Two AAA cells stand side by side in a plastic carrier, one upside down. This contact joins the plus of one to the minus of the other, in a single-use medical lamp that draws about 70 mA.

Datum: the carrier's axis and the outer face of its end plate, which is 1.5 mm thick. The contact is fixed by a 2 mm peg, 8.5 mm off the axis, staked to a 3.2 mm head. The cells' axes are 7 mm off the carrier's, 60° to either side of the peg. The ends of a 44.3 mm cell lie 1.8 mm in from the outer face, and cell length varies from 43.3 to 44.5 mm. The plus button is 3.7 mm across. We'll open the plate wherever you need to pass. Keep flat parts outside the middle 11 mm, where a post may stand, and inside 24 mm across. Two go in each product, so 400,000 a year.

Contact has to survive a cell that is 1 mm short, so each end must be a real spring. I use stainless 301 spring strip, 0.2 mm thick, nickel-plated for a sound contact, from a progressive die.

A 4.6 mm eye with a 2.15 mm hole drops over the peg, and the staked head covers its rim. Two arms, 2.6 mm wide, leave it at right angles, each at 45° to the radius. Three millimetres out, each bends 19° into the carrier and runs on for 5.4 mm. That brings the tip 1.8 mm in and about half a millimetre past the cell's centre, well on the plus button.

The die bends the tongues 7° further than they sit, which gives each tip about 0.65 mm of spring travel. A short cell asks for about 0.5 mm at each end. The bend radius is 0.8 mm, four thicknesses, so hard strip doesn't crack. Tips are rounded R1.

The part in OpenSCAD (millimetres):

```openscad
/*
Cell link. Joins two cells. Drawn as it sits, with its tongues at 19 degrees; the die bends them to 26.

The origin is on the peg's axis, at the strip's outer face, and z points into the carrier.
The end plate's outer face is at z = 0.2, and the carrier's axis at x = y = 6.01.
*/

$fn = 96;

PEG_D = 2;
HOLE_PLAY = 0.15;
STRIP_T = 0.2;
STRIP_W = 2.6;
STRIP_TIP_R = 1;
BEND_R = 0.8;
PAD_D = 4.6;
TONGUE_ROOT = 3;
TONGUE_ANGLE = 19;
REACH = 1.8;

BEND_STEPS = 12;
eps = 0.01;

// The straight length after a bend at which a strip has risen so far.
function leg(rise, angle) = (rise - BEND_R * (1 - cos(angle))) / sin(angle);

TONGUE_L = leg(REACH, TONGUE_ANGLE);

// A strip that leaves along x, bends up by the angle and runs on straight, to a round tip.
module flap(angle, length) {
    hinge = STRIP_T + BEND_R;
    run = (length + eps) * [cos(angle), sin(angle)];
    outer = [for (i = [0 : BEND_STEPS])
        let (a = angle * i / BEND_STEPS) [hinge * sin(a), hinge - hinge * cos(a)]];
    inner = [for (i = [BEND_STEPS : -1 : 0])
        let (a = angle * i / BEND_STEPS) [BEND_R * sin(a), hinge - BEND_R * cos(a)]];

    intersection() {
        // side view, starting just inside the root
        rotate([90, 0, 0])
            linear_extrude(STRIP_W + 2 * eps, center = true)
                polygon(concat(
                    [[-eps, 0]],
                    outer,
                    [outer[BEND_STEPS] + run, inner[0] + run],
                    inner,
                    [[-eps, STRIP_T]]
                ));

        // outline, square to the blade
        translate([0, 0, hinge])
            rotate([0, -angle, 0])
                translate([0, 0, -hinge - eps])
                    linear_extrude(hinge + eps)
                        hull() {
                            translate([-hinge, -STRIP_W / 2])
                                square([hinge, STRIP_W]);
                            for (side = [-1, 1])
                                translate([length - STRIP_TIP_R, side * (STRIP_W / 2 - STRIP_TIP_R)])
                                    circle(r = STRIP_TIP_R);
                        }
    }
}

// A contact's flat root: the eye for its peg, and arms of [direction, length].
module pad(arms) {
    linear_extrude(STRIP_T)
        difference() {
            union() {
                circle(d = PAD_D);
                for (arm = arms)
                    rotate(arm[0])
                        translate([0, -STRIP_W / 2])
                            square([arm[1], STRIP_W]);
            }
            circle(d = PEG_D + HOLE_PLAY);
        }
}

union() {
    pad([[0, TONGUE_ROOT], [90, TONGUE_ROOT]]);
    for (way = [0, 90])
        rotate(way)
            translate([TONGUE_ROOT, 0, 0])
                flap(TONGUE_ANGLE, TONGUE_L);
}
```
